Scribers and indicator holders are swapped on a height gauge many times a day. This part holds their shank up against the flat underside of the gauge's arm, which is the datum.

- The arm is 15 mm high and 10 mm thick. Its free length is 39.5 mm; then a column rises from it. The underside runs on 16 mm beneath the column.
- The shank is 12 mm high and 10 mm wide.
- An M5 thumb screw with an 11 mm shank and a 17 mm knob bears on the arm's top and gives 300 N by finger.
- The scriber's point is 51.5 mm beyond the arm's outer end and takes 20 N downwards.
- The surface plate comes within 25 mm of the datum.
- The shank can be changed with the part loosened but left in place.
- 2,000 a year.

A closed loop round arm and shank is enough: the screw pushes on the arm's top, lifts the loop and pulls the shank against the datum.

The press on the point pries the shank about the inner end of its seat, 107 mm away. With the loop close to the column, its middle is 28.5 mm from that end, so it must pull 20 x 107 / 28.5 = 75 N. The screw gives 300 N.

Arm and shank together are 27 mm high. The window is 28 mm, so half a turn or so frees the shank. It is 10.2 mm wide, which guides the shank sideways. The floor is 3.5 mm thick and ends 15.5 mm below the datum, well clear of the plate. The 6.5 mm roof gives the M5 thread its length and leaves 3.5 mm under the knob. The loop is 23 mm long.

I saw it from 303 stainless bar, mill it, tap the roof and broach the window to its square corners.

CAD program (FreeCAD, mm):

```python
"""Clamp."""

import FreeCAD as App
import Part
from FreeCAD import Vector

SHANK_H = 12
CLAMP_L = 23
CLAMP_W = 16
CLAMP_FLOOR = 3.5
CLAMP_ROOF = 6.5
LOOP_W, LOOP_H = 10.2, 28
THUMB_D = 5

body = Part.makeBox(CLAMP_L, CLAMP_W, CLAMP_FLOOR + LOOP_H + CLAMP_ROOF,
                    Vector(-CLAMP_L / 2, -CLAMP_W / 2, -SHANK_H - CLAMP_FLOOR))
loop = Part.makeBox(CLAMP_L, LOOP_W, LOOP_H,
                    Vector(-CLAMP_L / 2, -LOOP_W / 2, -SHANK_H))
thumb = Part.makeCylinder(THUMB_D / 2, LOOP_H)
clamp = body.cut(loop).cut(thumb)

result = clamp
Part.show(result)
```
